On the front of a cabinet door, one plate must guide the latch handle's spindle, give its lock something to catch in, and help clamp the latch case behind the door. Datum: the spindle's axis and the door's front face.

- Handle: its spindle is 7.94 mm thick. Its 14 mm hub bears 4.5 mm in front of the door. The rest, 20 mm wide, reaches from 10 mm above the axis to 68 mm below, with its underside 6.5 mm out. It turns 25° with 0.2 N·m.
- Lock: an M8 screw in the handle, 36 mm below the axis. Its tip ends 1.6 mm from the door when locked and 6.6 mm when free.
- Latch case: an M4 thread 20 mm above the axis, and clear holes for M4 at 44 and 60 mm below. The 3 mm door has holes to match.

The door's edge is 27 mm to one side, the window's surround 34 mm to the other. Indoors, often touched; 300 a year.

The plate is bearing, lock strike and clamp in one, so it is milled from 304 flat bar, tumbled and passivated. Hands would soon wear a painted plate here.

It measures 32 × 105 × 5 mm. Under the handle a pocket 0.5 mm deep leaves a 4.5 mm floor, on which the hub bears. The rim round it lies 1.5 mm below the handle when that stands level. The spindle runs in an 8 mm hole through that floor, with 0.06 mm of play.

The rim lies that low because the handle can tip. Over a bearing only 4.5 mm long, the play lets the handle tip about its hub's edge until its lower end, 61 mm further down, sinks 0.8 mm. It would catch on the rim of a 6 mm plate, only 0.5 mm below it; the 5 mm plate's rim it clears by 0.7 mm.

An 8.5 mm hole 36 mm below the spindle takes the lock screw's tip. Locked, the tip stands 2.9 mm inside it; free, it clears the plate's face by 1.6 mm, or by 1.2 mm with the handle tipped.

The handle hides the two lower fixing points. They are therefore M4 threads in the plate, for screws from inside the door, where a thief can't reach them. The upper point lies clear of the handle and takes a screw from the front, with its head sunk 1.5 mm.

CAD program (CadQuery, mm):

```python
"""Escutcheon."""

import cadquery as cq

SPINDLE_D = 8
PLATE_W, PLATE_H, PLATE_T, PLATE_DROP, PLATE_FLOOR = 32, 105, 5, 22, 4.5  # escutcheon; its middle lies below the spindle
HANDLE_W = 20
HANDLE_L = 78
HANDLE_DROP = 29
LATCH_EDGE_R = 2
LOCK_DROP = 36
LOCK_HOLE = 8.5
LATCH_SCREW_UP, LATCH_SCREW_DOWN, SCREW_SEAT_D, SCREW_SEAT = 20, 60, 10, 1.5
CASE_SCREW_DOWN = 44
CLEAR = {3: 3.4, 4: 4.5, 5: 5.5, 6: 6.6}

plate = (
    cq.Workplane("XY", origin=(0, -PLATE_DROP, 0))
    .box(PLATE_W, PLATE_H, PLATE_T, centered=(True, True, False))
    .edges("|Z")
    .fillet(7)
    .faces(">Z")
    .edges()
    .fillet(LATCH_EDGE_R)
)
pocket = (
    cq.Workplane("XY", origin=(0, -HANDLE_DROP, PLATE_FLOOR))
    .box(HANDLE_W + 3, HANDLE_L + 3, PLATE_T, centered=(True, True, False))
    .edges("|Z")
    .fillet(9.5)
)
plate = (
    plate.cut(pocket)
    .faces(">Z")
    .workplane(origin=(0, 0, PLATE_T))
    .pushPoints([(0, 0)])
    .hole(SPINDLE_D)
    .pushPoints([(0, -LOCK_DROP)])
    .hole(LOCK_HOLE)  # takes the tip of the lock screw
    .pushPoints([(0, -CASE_SCREW_DOWN), (0, -LATCH_SCREW_DOWN)])
    .hole(4)  # M4
    .pushPoints([(0, LATCH_SCREW_UP)])
    .cboreHole(CLEAR[4], SCREW_SEAT_D, SCREW_SEAT)
)

result = plate
```
